On a palletizing robot, a crank at the shoulder tilts the upper arm through a long rod. Its two pivots are 1,280 mm apart and parallel, and their spacing must repeat from rod to rod. Each end holds a spherical roller bearing of 35 x 72 x 23 mm, centred in the rod's thickness. From either side a seal ring is pressed in behind it, with a plug 16.5 mm long and a flange 84 mm across and 6 mm thick. Both ends work in slots 90 mm wide. At full fold the crank's lever on the rod is only 145 mm. There the weight pulls with 27 kN, repeated at every pick, and the drive's peak torque of 11,000 N m with 76 kN. 400 robots are built a year. The maker is an iron foundry without a line-boring machine.

Bearing and plugs set the eye's width: 23 + 2 × 16.5 = 56 mm. With the two flanges it measures 68 mm, which leaves 11 mm on each side in the slot.

A sand casting in ductile iron makes eyes and shank in one piece, with no welds under a repeated pull. The shank is 54 mm thick, 56 mm wide beside the eyes and 76 mm wide along the middle. The eye governs the strength. Its flats are 90 mm apart at mid-thickness and, with their draft, 88.5 mm at the faces: 89.3 mm on average. Less the 72 mm bore, 17.3 × 56 = 969 mm² remain, so 27 kN gives 28 MPa. The drive's peak of 76 kN gives 78 MPa, under a third of the 250 MPa at which a common ductile iron yields.

The flats are there for the vise. They let both eyes be bored in one set-up, which keeps the bores parallel and fixes their spacing without line boring. Cores leave a hole in each eye, so the boring tool takes only a ring of iron.

The part in CadQuery (millimetres):

```python
"""Rear rod."""

import math
import cadquery as cq

LOWER_ARM = 1280
DRAFT = math.tan(math.radians(1.5))
STOCK = 4
PRESS = 0.02


def polar(r, angle, origin=(0, 0)):
    return origin[0] + r * math.cos(math.radians(angle)), origin[1] + r * math.sin(math.radians(angle))


def outline(shape, y, inset=0.0):
    """A side outline (x, z) at y, bounded by lines and tangent arcs, anticlockwise through each corner (x, z, radius)."""
    flanks = [math.degrees(math.atan2(b[1] - a[1], b[0] - a[0])) - 90 for a, b in zip(shape, shape[1:] + shape[:1])]
    arcs = []
    for p, before, after in zip(shape, flanks[-1:] + flanks[:-1], flanks):
        turn = (after - before + 180) % 360 - 180
        r = math.copysign(p[2], turn)
        centre = polar(-r / math.cos(math.radians(turn / 2)), before + turn / 2, p)
        arcs.append([polar(r - inset, before + turn * part, centre) for part in (0, 0.5, 1)])
    wire = cq.Workplane("XZ", origin=(0, y, 0)).moveTo(*arcs[0][0])
    for arc, following in zip(arcs, arcs[1:] + arcs[:1]):
        wire = wire.threePointArc(arc[1], arc[2]).lineTo(*following[0])
    return wire.close().val()


def boss(centre, r, y):
    """A round boss along y, reaching y to each side, with draft away from the parting."""
    rim = r - y * DRAFT
    return (
        cq.Workplane("XY", origin=(centre[0], 0, centre[1]))
        .polyline([(0, -y), (rim, -y), (r, 0), (rim, y), (0, y)])
        .close()
        .revolve(360, (0, 0), (0, 1))
    )


BEARING_D = 72
ROD_WIDTH = 56
ROD_ENDS = [(0, 0), (0, LOWER_ARM)]
ROD_FLATS = 90  # the vise grips the eyes here

# Shank
flank = [(28, 20, 16), (28, 80, 60), (38, 130, 120), (38, LOWER_ARM - 130, 120), (28, LOWER_ARM - 80, 60), (28, LOWER_ARM - 20, 16)]
corners = flank + [(-x, z, r) for x, z, r in reversed(flank)]
sections = [outline(corners, y, abs(y) * DRAFT) for y in (-27, 0, 27)]
rod = cq.Workplane(obj=cq.Solid.makeLoft(sections, True)).faces("<Y or >Y").edges().fillet(12)

# Eyes, run into the shank with a fillet
for end, neck in zip(ROD_ENDS, (43, LOWER_ARM - 43)):
    rod = rod.union(boss(end, 48, ROD_WIDTH / 2 + STOCK))
    joint = cq.selectors.BoxSelector((-32, -30, neck - 9), (32, 30, neck + 9), boundingbox=True)
    rod = rod.edges(joint).fillet(2)

# Drafted flats and faced sides of the eyes
side = ROD_WIDTH / 2
flat = ROD_FLATS / 2
drafted = flat - side * DRAFT
envelope = (
    cq.Workplane("XY", origin=(0, 0, -60))
    .polyline([(flat, 0), (drafted, side), (-drafted, side), (-flat, 0), (-drafted, -side), (drafted, -side)])
    .close()
    .extrude(LOWER_ARM + 120)
)
rod = rod.intersect(envelope)

# Bearing bores, with a lead on the far side
bores = cq.Workplane("XZ").pushPoints(ROD_ENDS).circle((BEARING_D - PRESS) / 2).extrude(ROD_WIDTH / 2 + 1, both=True)
rod = rod.cut(bores)
result = rod.faces(">Y").edges(cq.selectors.RadiusNthSelector(0)).chamfer(1.0)
```
